The landing skids of a survey drone are level carbon tubes of 12 mm outside diameter, and each open end needs something soft to stand on. The tube's axis must ride 13 mm above the ground, because a fitting further along hangs 8 mm below that axis and has to stay clear while the skid springs. The last 100 mm of tube are free. Standing load is about 30 N an end; a hard landing on one side puts about 350 N on each, on gravel, wet concrete or salt-sprayed decks between 0 and 40 °C. Yearly need: 240.

Gravel cuts from below and from the front, so that is where the rubber goes. The foot is a round body of 22 mm diameter with its tube hole set 2 mm above the middle. That leaves 6.9 mm of rubber under the tube and 2.9 mm over it, and puts the tube's axis at the required 13 mm. A further 10 mm closes the end, rounded to 8 mm radius so that it rides over stones.

The hole is 12.2 mm wide and 38 mm deep, for a thin film of glue over a long grip. The body is widest 14 mm back from the tube's end and tapers both ways from there. The foot therefore stands under the tube, and the mould can part at that ring with both halves drawing freely.

EPDM stands sun, salt and weather. A simple two-part press mould with a pin for the hole suits a few hundred a year.

The model, in CadQuery:

```python
"""Foot. x is up: the skid lies above its middle, on a thick sole."""

import math

import cadquery as cq

FOOT_D = 22
FOOT_DROP = 2
SKID_D = 12
FOOT_L = 48
FOOT_SOLE = 10
GLUE = 0.2

FOOT_WAIST = -14  # its widest ring, where the mould parts

r, mouth = FOOT_D / 2, FOOT_SOLE - FOOT_L
bulge = 8 * math.sqrt(0.5)

foot = (
    cq.Workplane("XZ")
    .polyline(
        [
            (r, FOOT_WAIST),
            (r - 0.5, mouth + 10),
            (r - 1.5, mouth),
            (0, mouth),
            (0, FOOT_SOLE),
            (r - 8.4, FOOT_SOLE),
        ]
    )
    .threePointArc(
        (r - 8.4 + bulge, FOOT_SOLE - 8 + bulge),
        (r - 0.4, FOOT_SOLE - 8),
    )
    .close()
    .revolve(360, (0, 0), (0, 1))
)

skid = (
    cq.Workplane("XY", origin=(FOOT_DROP, 0, mouth))
    .circle((SKID_D + GLUE) / 2)
    .extrude(-mouth)
)

result = foot.cut(skid)
```
